On top of a thin mast sits a puck with satellite receiver and compass. This part joins the two and must hold the compass's heading; if it slips round, the craft flies off course.

Mast: a 4 mm carbon rod. A flat, 0.5 mm deep and 5 mm long, is centred 3.5 mm below its upper end. Call the flat's direction 0°.

Puck: its underside has a round seat 0.6 mm deep, 26.3 mm across at its narrowest. Two pilot holes for 2.2 mm tapping screws lie at radius 10.4 mm, at 6° and 156°. The screws come from below, with heads 4.2 mm across.

The puck weighs about 45 g and pulls with 10 N in a hard landing. Steel close to the compass is unwelcome. 100 a year, dry outdoor use, and the puck must come off for repair.

Heading decides this part: nothing may rest on friction round a smooth rod. A set screw in an M3 hole bears on the rod's flat, and two unevenly spaced screws allow the puck only one position. The set screw goes in with thread locker, for the rotors' vibration could work it loose and free the heading.

I turn it from 6061 aluminium bar, which holds a thread and is not magnetic, and anodise it. A lathe and a drilling jig are enough for 100 a year. The set screw and the two tapping screws sit close to the compass too, so they must be stainless A2, which is hardly magnetic, and not plain steel.

A 16 mm hub takes the rod in a 4.1 mm bore, 7.5 mm deep. The set screw's hole is 4 mm above the hub's lower end, opposite the middle of the flat. On top is a flange 26 mm across and 1.5 mm thick, which drops into the puck's seat and centres it. Its two holes are 2.4 mm. The screw heads pass the hub with 0.3 mm to spare, so the hub can hardly be thicker. Its lower edge has a 1 mm chamfer.

CAD program (build123d, mm):

```python
"""Mast cap."""

import math
from build123d import *

UP = (Align.CENTER, Align.CENTER, Align.MIN)
MAST_AZIMUTH = 120
ROD_HOLE = 4.1
CAP_D, CAP_T, CAP_HUB_D, CAP_H, CAP_BORE, CAP_SET_Z = 26, 1.5, 16, 11.5, 7.5, 4
CAP_HOLE_D = 2.4
CAP_SCREW_R = 10.4
CAP_SCREW_ANGLES = (90, 240)
EDGE_BREAK = 0.4
PUCK_AZIMUTH = 36


def polar(r, azimuth):
    return r * math.cos(math.radians(azimuth)), r * math.sin(math.radians(azimuth))


def turned(point, azimuth):
    """This point, turned about z by azimuth degrees."""
    x, y = polar(point[0], azimuth)
    u, v = polar(point[1], azimuth + 90)
    return (x + u, y + v, *point[2:])


def drill_point(d):
    return d / 2 / math.tan(math.radians(59))


def lathe(*profile):
    """A solid of revolution about z, from (radius, height) corners."""
    with BuildPart(mode=Mode.PRIVATE) as solid:
        with BuildSketch(Plane.XZ):
            Polygon(*profile, align=None)
        revolve(axis=Axis.Z)
    return solid.part


CAP_SCREWS = [polar(CAP_SCREW_R, a) for a in CAP_SCREW_ANGLES]  # in the puck's frame
CAP_HOLES = [turned(p, PUCK_AZIMUTH - MAST_AZIMUTH) for p in CAP_SCREWS]

e, bore, hub, flange = EDGE_BREAK, ROD_HOLE / 2, CAP_HUB_D / 2, CAP_D / 2
with BuildPart() as cap:
    add(lathe((bore + e, 0), (hub - 1, 0), (hub, 1), (hub, CAP_H - CAP_T), (flange, CAP_H - CAP_T), (flange, CAP_H), (0, CAP_H), (0, CAP_BORE + drill_point(ROD_HOLE)), (bore, CAP_BORE), (bore, e)))
    with Locations(Plane.YZ * Pos(0, CAP_SET_Z)):
        Cylinder(1.5, CAP_HUB_D, align=UP, mode=Mode.SUBTRACT)  # M3
    with Locations(*CAP_HOLES):
        Hole(CAP_HOLE_D / 2)

result = cap.part
```
